This link turns on a welding arm's waist and carries the shoulder. X is forward and Y left from the waist axis; Z is from the floor.

- Waist reducer below: face Z 200, 199 mm pilot, fourteen M10 on 233 mm.
- Its gear bearing: 100 mm outside, from Z 268 to 278.
- Waist motor: axis Y 120, face Z 300, 110 mm pilot, four M8 on 145 mm.
- Shoulder axis: X 170, Z 450. Reducer on face Y −84, 190 mm pilot, sixteen M8 on 204 mm. Motor on face Y −40, 110 mm pilot, four M8 on 145 mm.
- The arm's buffers, 165 mm from the shoulder axis, reach in to Y −107 and need something to hit.
- Stop pin: 18 mm, pointing down at X 137.5 from Z 226, struck with 18 kN 60 mm lower.
- Gland plate: 82 × 66 mm at X −115, Y −146, Z 263.
- A 40 mm harness rises on the waist axis.
- Peak torques: waist 1,500 N m, shoulder 1,600 N m.
- 500 a year.

Two drives at right angles, a cable way and two stops call for one hollow casting. I sand cast it on its side over cores, with walls of about 8 mm.

The stop pin settles the iron. At 18 kN it presses the edge of its 39 mm grip with about 18,000 × 79.5 / (18 × 39² / 6) + 18,000 / (18 × 39) = 340 MPa, where 79.5 mm is the lever to the middle of the grip. Grey iron would bear that as pressure, but it also pulls a 40 mm boss apart beside the pin, with about 340 × 18 / (40 − 18) = 280 MPa. That is above the tensile strength of common grey iron, 250 MPa at most, so I use ductile iron, which holds 400 MPa or more.

The shoulder is a barrel 228 mm across. A 21 mm web inside it holds the motor, and the reducer enters from the other side. Each axis's seats are bored in one set-up, so the shoulder's motor and reducer share a centre line.

A cheek beside the barrel stands out to Y −135. It overlaps the buffers by 28 mm and stops the arm both ways. An open niche above the waist lets the harness turn to the rear. Three M12 threads take lifting eyes.

The part in CadQuery (millimetres):

```python
"""Turret."""

import math
import cadquery as cq

SHOULDER_X, SHOULDER_Z = 170, 450
DRAFT = 1.2
LEAD_IN = 0.5
RAMP_ANGLE, CASE_RAMP, PILOT_RAMP = 20, 2.5, 1.5  # the lead-in of a bore that an O-ring is pushed into: on a reducer's case, on a motor's pilot
NOTCH_W, NOTCH_DEPTH = 6, 6  # a gauge key drops into the two notches of a joint when it stands at zero
J1_FACE = 150
CLIP_REACH = 34
SKIRT_R, SKIRT_Z, SKIRT_TOP = 167, 226, 298
TURRET_WALL = 8
BARREL_R, BARREL_FACE, BARREL_BACK = 114, -84, 25
CHEEK_Y, CHEEK_GAP_R, HORN_TURN = -135, 117, -54
J1_MOTOR_Y, J1_MOTOR_Z, J2_MOTOR_Y = 120, 300, -40
GEAR_BEARING_Z = 268
TUBE_D = 70
NICHE_FLOOR = 298.5
USER_HOLE_AT = (-124, -74)
USER_HOLE_D = 25
GLAND_X, GLAND_Z, GLAND_Y, GLAND_PLATE = -115, 263, -146, (82, 66)
STOP_PIN_X = 137.5
STOP_PIN_D = 18
STOP_PIN_SUNK = 40
STOP_BOSS_D = 40
TURRET_CLIP_X, J1_ZERO_X, J2_ZERO_TURN = -112, 178, 135
SHOULDER_EYE_Y, ROOF_EYES = -50, [(-96, 96), (-47, -127)]  # three M12 eyes of DIN 580 stand round the folded arm's centre of mass while it is lifted
RING_TURN = 12
COARSE = {3: 0.5, 4: 0.7, 5: 0.8, 6: 1, 8: 1.25, 10: 1.5, 12: 1.75, 16: 2}


def sin(a):
    return math.sin(math.radians(a))


def cos(a):
    return math.cos(math.radians(a))


def tan(a):
    return math.tan(math.radians(a))


def polar(r, a, about=(0, 0)):
    return about[0] + r * cos(a), about[1] + r * sin(a)


def ring(pcd, count, start=0, about=(0, 0)):
    return [polar(pcd / 2, start + 360 * k / count, about) for k in range(count)]


def corners(w, h, about=(0, 0)):
    return [(about[0] + i * w / 2, about[1] + j * h / 2) for i, j in ((1, -1), (1, 1), (-1, 1), (-1, -1))]


def top(z):
    return cq.Plane((0, 0, z), (1, 0, 0), (0, 0, 1))


def under(z):
    return cq.Plane((0, 0, z), (1, 0, 0), (0, 0, -1))


def near(y, x=0, z=0):
    """A face that looks toward -Y; its sketch axes are X and Z."""
    return cq.Plane((x, y, z), (1, 0, 0), (0, -1, 0))


def far(y, x=0, z=0):
    """A face that looks toward +Y; its sketch axes are X and -Z."""
    return cq.Plane((x, y, z), (1, 0, 0), (0, 1, 0))


def raised(plane, z):
    return cq.Plane(plane.toWorldCoords((0, 0, z)), plane.xDir, plane.zDir)


def flipped(spots):
    return [(u, -v) for u, v in spots]


def oblong(w, h, r, about=(0, 0)):
    return [(u, v, r) for u, v in corners(w - 2 * r, h - 2 * r, about)]


def between(u0, u1, v0, v1, r):
    return oblong(u1 - u0, v1 - v0, r, ((u0 + u1) / 2, (v0 + v1) / 2))


def around(plane, circles, inset=0):
    """The outline that wraps circles (u, v, r), anticlockwise."""
    circles = [(u, v, r - inset) for u, v, r in circles]
    outline = cq.Workplane(plane)
    if len(circles) == 1:
        u, v, r = circles[0]
        return outline.moveTo(u, v).circle(r)
    runs = []
    for (u0, v0, r0), (u1, v1, r1) in zip(circles, circles[1:] + circles[:1]):
        out = math.degrees(math.atan2(v1 - v0, u1 - u0) - math.acos((r0 - r1) / math.hypot(u1 - u0, v1 - v0)))
        runs.append((polar(r0, out, (u0, v0)), polar(r1, out, (u1, v1)), out))
    outline = outline.moveTo(*runs[-1][1])
    for (u, v, r), (_, _, a), (leave, end, b) in zip(circles, runs[-1:] + runs, runs):
        sweep = (b - a) % 360
        outline = outline.threePointArc(polar(r, a + sweep / 2, (u, v)), leave).lineTo(*end)
    return outline.close()


def rounded(points):
    """Circles for around(), from the corners (u, v, radius) of an anticlockwise polygon."""
    circles = []
    for a, (u, v, r), b in zip(points[-1:] + points, points, points[1:] + points[:1]):
        into, out = cq.Vector(u - a[0], v - a[1]).normalized(), cq.Vector(b[0] - u, b[1] - v).normalized()
        centre = cq.Vector(u, v) + (out - into) * (r / into.cross(out).z)
        circles.append((centre.x, centre.y, r))
    return circles


def prism(plane, circles, z0, z1, inset=0):
    return around(raised(plane, z0), circles, inset).extrude(z1 - z0)


def stepped(plane, circles, levels):
    """A loft of one outline through levels (height, inset)."""
    wires = [around(raised(plane, z), circles, inset).val() for z, inset in levels]
    return cq.Workplane(obj=cq.Solid.makeLoft(wires, True))


def drafted(plane, circles, z0, z1, angle=DRAFT):
    """An outline on the parting plane, drawn to z0 and z1 with draft."""
    return stepped(plane, circles, [(z, abs(z) * tan(angle)) for z in ((z0, 0, z1) if z0 * z1 < 0 else (z0, z1))])


def rod(plane, d, z0, z1, spots=((0, 0),)):
    return cq.Workplane(raised(plane, z0)).pushPoints(list(spots)).circle(d / 2).extrude(z1 - z0)


def half_section(points):
    """The section (radius, z[, chamfer]) of a round piece, for a revolve about Z."""
    path = []
    for a, p, b in zip(points[-1:] + points, points, points[1:] + points[:1]):
        here = cq.Vector(p[0], p[1])
        path += [here + (cq.Vector(q[0], q[1]) - here).normalized() * p[2] for q in (a, b)] if len(p) > 2 else [here]
    return cq.Workplane("XZ").polyline(path).close()


def turned(plane, points, at=(0, 0)):
    piece = half_section(points).revolve(360, (0, 0), (0, 1))
    return cq.Workplane(obj=piece.val().moved(cq.Location(plane) * cq.Location((at[0], at[1], 0))))


def holes(face, spots, d, depth, kind="drill", through=True, sink=None, above=0, pitch=None):
    """Holes into a face. kind: drill, ream or tap; sink: a counterbore (d, depth);
    above: how far metal stands over the face."""
    r, end = d / 2, -depth - 0.5 * through
    wall = [(r, above + 0.2), (r, end)]
    if sink:
        wall[:1] = [(sink[0] / 2, above + 0.2), (sink[0] / 2, -sink[1]), (r, -sink[1])]
    if kind == "tap" and not through:
        lead = pitch or COARSE[d]
        core = round(d - lead + 1e-6, 1)
        wall += [(core / 2, end), (core / 2, end - 2 * lead)]
    return [turned(face, [(0, wall[0][1]), *wall, (0, wall[-1][1])], at) for at in spots]


def tapped(face, spots, m, depth, through=False, **more):
    return holes(face, spots, m, depth, "tap", through, **more)


def reamed(face, spots, d, depth):
    return holes(face, spots, d, depth, "ream", False)


def seat(face, steps, at=(0, 0), ramp=0):
    """A stepped bore into a face: steps (d, depth, fits); those that fit have a lead-in. ramp: the length of the mouth's, if an O-ring passes it."""
    wall, start = [], 0
    for d, depth, fits in steps:
        flare, length = (ramp * tan(RAMP_ANGLE), ramp) if ramp and not start else (LEAD_IN, LEAD_IN)
        wall += [(d / 2 + flare, -start), (d / 2, -start - length)] if fits else [(d / 2, -start)]
        wall.append((d / 2, -depth))
        start = depth
    return [turned(face, [(0, 0.2), (wall[0][0], 0.2), *wall, (0, -start)], at)]


def flat(face, outline, above=8):
    """A machined face: all that stands on it within the outline goes."""
    return [prism(face, outline, 0, above)]


def notch(face, r, turn, depth=NOTCH_DEPTH):
    """A zero notch in the rim of a face, from the radius r outward."""
    return flat(raised(face, -depth), [(*polar(r + out, turn), NOTCH_W / 2) for out in (NOTCH_W / 2, 12)], depth + 4)


def machine(part, *features):
    """Cuts the features out of the part."""
    cutters = [cutter.val() for feature in features for cutter in feature]
    return cq.Workplane(obj=part.val().cut(*cutters))


SERVO_PILOT, SERVO_PCD = 110, 145

# Depths are measured back from the output face.
J1_CASE_D, J1_FLANGE_D, J1_FLANGE_DEPTH, J1_CASE_SCREWS = 199, 250, 50, ring(233, 14)
J2_CASE_D, J2_CASE_SCREWS = 190, ring(204, 16, RING_TURN)
J2_CASE_DOWEL = [polar(102, RING_TURN - 33.75)]
J1_CASE_DOWEL = [polar(116.5, 90)]
J1_FLANGE_Z = J1_FACE + J1_FLANGE_DEPTH
J2_SEAT_FACE, J2_MOTOR_FACE = near(BARREL_FACE, SHOULDER_X, SHOULDER_Z), far(J2_MOTOR_Y, SHOULDER_X, SHOULDER_Z)
GLAND_FACE = near(GLAND_Y, GLAND_X, GLAND_Z)
GLAND_SCREWS = corners(GLAND_PLATE[0] - 12, GLAND_PLATE[1] - 12)
COLUMN = [(SHOULDER_X, SHOULDER_Z, BARREL_R), (-56, 356, 34), (-76, 280, 20), (-30, 252, 16), (150, 254, 22)]
CHEEK = {-72: [(242, 380, 13), (50, 384, 16), (-8, 280, 16), (20, 254, 16), (146, 256, 22)], CHEEK_Y: [(232, 378, 11), (58, 380, 13), (2, 280, 13), (24, 259, 13), (138, 264, 22)]}
WINDOW = [(146, 296, 20), (113, 300, 20)]
SCOOP, SCOOP_R = [(179, -108, 266), (205, -108, 306)], 9.5
J1_MOTOR_SPOTS, J2_WEB, J2_CORE_R = ring(SERVO_PCD, 4, 45, (0, J1_MOTOR_Y)), 21, 44
TURRET_CUTS = {
    "J1 flange face": flat(under(J1_FLANGE_Z), [(0, 0, 190)]),
    "J1 case seat": seat(under(J1_FLANGE_Z), [(J1_CASE_D, 22, True)], ramp=CASE_RAMP),
    "gear bearing seat": seat(under(GEAR_BEARING_Z), [(100, 10, True), (92, 12, False), (85, 20, True), (TUBE_D + 2, 40, False)]),
    "J1 case screw holes": tapped(under(J1_FLANGE_Z), flipped(J1_CASE_SCREWS), 10, 18),
    "J1 case dowel hole": reamed(under(J1_FLANGE_Z), flipped(J1_CASE_DOWEL), 6, 10),
    "stop pin hole": reamed(under(SKIRT_Z), [(STOP_PIN_X, 0)], STOP_PIN_D, STOP_PIN_SUNK),
    "J1 zero hole": reamed(under(SKIRT_Z + 1), [(J1_ZERO_X, 0)], 6, 10),  # it takes the pin of a gauge that forks over the zero block
    "J1 motor face": flat(top(J1_MOTOR_Z), between(-82, 82, J1_MOTOR_Y - 68, J1_MOTOR_Y + 85, 10)),
    "J1 motor seat": seat(top(J1_MOTOR_Z), [(SERVO_PILOT, 8, True), (80, 20, False)], (0, J1_MOTOR_Y), ramp=PILOT_RAMP),
    "J1 motor outer holes": tapped(top(J1_MOTOR_Z), J1_MOTOR_SPOTS[:2], 8, 15),
    "J1 motor inner holes": tapped(top(J1_MOTOR_Z), J1_MOTOR_SPOTS[2:], 8, 15, True),
    "user cable hole": holes(top(SKIRT_TOP), [USER_HOLE_AT], USER_HOLE_D, 20, above=2),
    "J1 grease hole": tapped(top(SKIRT_TOP), [(-84, 38)], 10, 13, True, sink=(18, 2.5), pitch=1),
    "J1 vent hole": tapped(top(SKIRT_TOP), [(83, 45)], 10, 13, True, sink=(18, 2.5), pitch=1),
    "clip pad": flat(top(SKIRT_TOP - 1.5), between(TURRET_CLIP_X - 13, TURRET_CLIP_X + 13, -14, CLIP_REACH + 13, 8), 4),
    "clip screw hole": tapped(top(SKIRT_TOP - 1.5), [(TURRET_CLIP_X, CLIP_REACH)], 6, 12, True),
    "roof eye holes": tapped(top(SKIRT_TOP), ROOF_EYES, 12, 25, sink=(30, 3.5)),
    "shoulder eye hole": tapped(top(SHOULDER_Z + BARREL_R), [(SHOULDER_X, SHOULDER_EYE_Y)], 12, 24, sink=(30, 2.5)),
    "J2 flange face": flat(J2_SEAT_FACE, [(0, 0, CHEEK_GAP_R - 2)]),
    "J2 case seat": seat(J2_SEAT_FACE, [(J2_CASE_D, 16, True)], ramp=CASE_RAMP),
    "J2 case screw holes": tapped(J2_SEAT_FACE, J2_CASE_SCREWS, 8, 17),
    "J2 case dowel hole": reamed(J2_SEAT_FACE, J2_CASE_DOWEL, 6, 10),
    "J2 zero notch": notch(J2_SEAT_FACE, BARREL_R - 6, J2_ZERO_TURN),
    "gland face": flat(GLAND_FACE, between(-70, GLAND_PLATE[0] / 2 + 3, -60, 60, 10)),
    "gland screw holes": tapped(GLAND_FACE, GLAND_SCREWS, 4, 9),
    "J2 motor face": flat(J2_MOTOR_FACE, [(0, 0, 92)]),
    "J2 motor seat": seat(J2_MOTOR_FACE, [(SERVO_PILOT, J2_WEB, True)], ramp=PILOT_RAMP),
    "J2 motor screw holes": tapped(J2_MOTOR_FACE, ring(SERVO_PCD, 4, 45), 8, 15),
    "J2 vent hole": tapped(J2_MOTOR_FACE, [(0, -74.5)], 10, J2_WEB, True, pitch=1),
}


def turret_drum():
    roof = drafted(near(0), between(-200, 200, 150, SKIRT_TOP, 10), -200, 200, 1)
    drum = turned(top(0), [(0, SKIRT_Z), (SKIRT_R - 4, SKIRT_Z), (SKIRT_R, SKIRT_Z + 2), (SKIRT_R, SKIRT_TOP - 8), (SKIRT_R - 8, SKIRT_TOP + 2), (0, SKIRT_TOP + 2)])
    return drum.intersect(roof)


def turret_cheek(inset=0):
    ends = [around(near(y + inset * (y == CHEEK_Y)), outline, inset).val() for y, outline in CHEEK.items()]
    return cq.Workplane(obj=cq.Solid.makeLoft(ends, True))


def turret_casting():
    """The outer form, with its machining stock."""
    shoulder = near(0, SHOULDER_X, SHOULDER_Z)
    column = drafted(near(0), COLUMN, -BARREL_BACK, 3 - BARREL_FACE).faces(">Y").edges().fillet(11)
    gap = stepped(shoulder, [(0, 0, CHEEK_GAP_R)], [(50, 1), (150, -1.5)])
    horn = stepped(shoulder, [(*polar(CHEEK_GAP_R + 8, HORN_TURN), 22)], [(50, 1), (150, -1.5)])
    cheek = turret_cheek().faces("<Y").edges().fillet(9).cut(gap).cut(horn)
    return (
        column
        .union(cheek)
        .union(turret_drum())
        .union(rod(top(0), J1_FLANGE_D + 1, J1_FLANGE_Z - 3, SKIRT_Z + 1))
        .union(drafted(near(0), rounded([(140, SKIRT_Z + 1, 4), (190, SKIRT_Z + 1, 3), (203, 330, 4), (140, 330, 4)]), -14, 14))
        .union(drafted(near(0), between(-72, 72, 272, J1_MOTOR_Z + 6, 9), -J1_MOTOR_Y - 67, 0, 1))
        .union(drafted(near(0), oblong(GLAND_PLATE[0] + 7, GLAND_PLATE[1] + 5, 7, (GLAND_X, GLAND_Z + 1)), 0, 3 - GLAND_Y, 1))
        .cut(turned(shoulder, [(0, J2_WEB - J2_MOTOR_Y), (80, J2_WEB - J2_MOTOR_Y), (84, 66), (90, 68), (92, 90), (0, 90)]))
    )


def turret_room():
    """The cored hollows: gear case, skirt, column, cheek and motor well."""
    wall, shoulder = TURRET_WALL, near(0, SHOULDER_X, SHOULDER_Z)
    roof = SKIRT_TOP - 13
    drum = rod(top(0), 2 * SKIRT_R + 1, SKIRT_Z, SKIRT_TOP + 0.5)

    skirt = turned(top(0), [(131, SKIRT_Z - 2), (SKIRT_R - wall, SKIRT_Z - 2), (SKIRT_R - wall, roof, 5), (108, roof, 5), (108, SKIRT_Z + 10, 4), (131, SKIRT_Z + 6)])
    rib = prism(top(0), between(100, 170, -4, 4, 1), SKIRT_Z + 3, roof + 1)
    for a in (0, 45, 135, 180, 270, 315):
        skirt = skirt.cut(rib.rotate((0, 0, 0), (0, 0, 1), a))
    skirt = (
        skirt
        .cut(prism(top(0), between(-62, 62, 85, 180, 10), roof - 12, roof + 1))
        .cut(rod(top(0), 96, SKIRT_Z + 1, roof + 1, [(0, J1_MOTOR_Y)]))
        .cut(rod(GLAND_FACE, 11, -16, 0, GLAND_SCREWS))
        .cut(rod(top(0), STOP_BOSS_D, SKIRT_Z - 3, SKIRT_Z + STOP_PIN_SUNK + 10, [(STOP_PIN_X, 0)]))
        .cut(rod(top(0), 26, roof - 20, roof + 1, ROOF_EYES))
    )

    column = (
        prism(near(0), COLUMN, wall - BARREL_BACK, -BARREL_FACE - wall + 2, wall + 1)
        .union(turret_cheek(6).cut(rod(shoulder, 2 * CHEEK_GAP_R + 16, 0, 160)))
        .cut(prism(near(0), [(x, z, SCOOP_R + 6) for x, _, z in SCOOP], 92, 140))
        .cut(rod(shoulder, 2 * BARREL_R - 8, -40, 100))
        .cut(drum)
    )

    return (
        cq.Workplane(obj=max(column.solids().vals(), key=lambda s: s.Volume()))
        .union(prism(near(0), WINDOW, 100, 140).cut(drum))
        .union(prism(near(0), between(-104, 46, NICHE_FLOOR, 372, 6), -50, 44))  # harness niche
        .union(turned(top(0), [(0, J1_FLANGE_Z - 6), (96.5, J1_FLANGE_Z - 6), (96.5, J1_FLANGE_Z + 20), (100, J1_FLANGE_Z + 24), (100, roof, 5), (59, roof, 3), (59, GEAR_BEARING_Z),
                               (32, GEAR_BEARING_Z), (32, SKIRT_TOP + 10), (0, SKIRT_TOP + 10)]))
        .union(rod(top(0), 75, SKIRT_Z + 6, roof - 1, [(0, J1_MOTOR_Y)]))
        .union(skirt)
        .union(prism(GLAND_FACE, oblong(GLAND_PLATE[0] - 12, GLAND_PLATE[1] - 12, 17), -62, 6).cut(rod(top(0), 230, 200, 300)))
        .union(turned(shoulder, [(0, 64), (J2_CORE_R, 64), (J2_CORE_R, 37), (94, 37), (100, 31), (102, -BARREL_BACK - 5), (0, -BARREL_BACK - 5)]))
    )


def cheek_scoop():
    a, b = cq.Vector(*SCOOP[0]), cq.Vector(*SCOOP[1])
    normal, length = cq.Vector(0, -1, 0), (b - a).Length
    return (
        cq.Workplane(cq.Plane(a, (b - a).cross(normal), normal))
        .moveTo(0, -SCOOP_R)
        .threePointArc(polar(SCOOP_R, -45), (SCOOP_R, 0))
        .lineTo(SCOOP_R, length)
        .threePointArc(polar(SCOOP_R, 45, (0, length)), (0, length + SCOOP_R))
        .close()
        .revolve(360, (0, 0), (0, 1))
    )


turret = turret_casting().cut(turret_room()).cut(cheek_scoop())

result = machine(turret, *TURRET_CUTS.values())
```
